The round nose of a flooded hull should be filled with lift. The vehicle dives to 1000 m, where the water presses with 10.1 MPa from all sides.

- Datum: the flat face of a supporting disc, on the hull's axis.
- The skin ahead of it is a hemisphere of 152 mm inside radius, centred on the datum.
- Two M8 rods pass through, parallel to the axis and 45 mm either side of it. In front each ends in a 24 mm washer and a nut, and stands up to 15 mm past the float.
- Lift in sea water: at least 3.5 kg.
- It must go in and out without touching the skin.
- Quantity: ten a year.

Ordinary foam would crush at 10.1 MPa, so this is epoxy syntactic foam of 400 kg/m³. The shape is round, so it is turned from a billet and then drilled.

The nose follows a sphere of 149 mm radius about the datum, 3 mm inside the skin. The rear 56 mm are a plain cylinder of 138 mm radius. The front is cut flat at 125 mm, where the face is still 162 mm across and seats both washers.

That length is close to the limit. The rod ends lie up to 140 mm out and reach 148 mm from the datum's centre, counting the rod's radius; a float 5 mm longer would push them into the skin. Two 9 mm holes take the rods.

The volume is 6.3 litres, which lifts 6.3 × (1.025 − 0.40) = 3.9 kg.

The part in build123d (millimetres):

```python
"""Bow float."""

from functools import cache
from math import sqrt
from build123d import *

CLEAR = {3: 3.4, 4: 4.5, 5: 5.5, 6: 6.6, 8: 9, 16: 16.5}
FLOAT_R, TURNED_FLOAT_R, FLOAT_ROD = 149, 138, 45
BOW_FLOAT_L = 125
Z = Vector(0, 0, 1)
DOWN = (Align.CENTER, Align.CENTER, Align.MAX)
BOTH = (-1, 1)


def seat(point, normal):
    return Plane(origin=point, z_dir=normal).location


def on(normal, *points):
    """Places on a face that looks along normal."""
    return Locations(*[seat(p, normal) for p in points])


def drill(d, depth):
    Cylinder(d / 2, depth, align=DOWN, mode=Mode.SUBTRACT)


def outline(points):
    """A closed outline; a point with a third number is reached by an arc of that radius."""
    with BuildSketch() as sketch:
        with BuildLine():
            for a, b in zip(points, [*points[1:], points[0]]):
                RadiusArc(a[:2], b[:2], b[2]) if len(b) == 3 else Line(a[:2], b[:2])
        make_face()
    return sketch.sketch


def turn(points, mode=Mode.ADD):
    """Revolves a half section of (radius, z) points about z."""
    revolve(Plane.XZ * outline(points), Axis.Z, mode=mode)


def rod_holes(length):
    with on(Z, *[(0, s * FLOAT_ROD, length) for s in BOTH]):
        drill(CLEAR[8], length)


BOW_FLOAT = [(TURNED_FLOAT_R, 0), (TURNED_FLOAT_R, sqrt(FLOAT_R**2 - TURNED_FLOAT_R**2)), (sqrt(FLOAT_R**2 - BOW_FLOAT_L**2), BOW_FLOAT_L, -FLOAT_R)]


@cache
def make_bow_float():
    with BuildPart() as piece:
        turn([(0, 0), *BOW_FLOAT, (0, BOW_FLOAT_L)])
        rod_holes(BOW_FLOAT_L)
    return piece.part


result = make_bow_float()
```
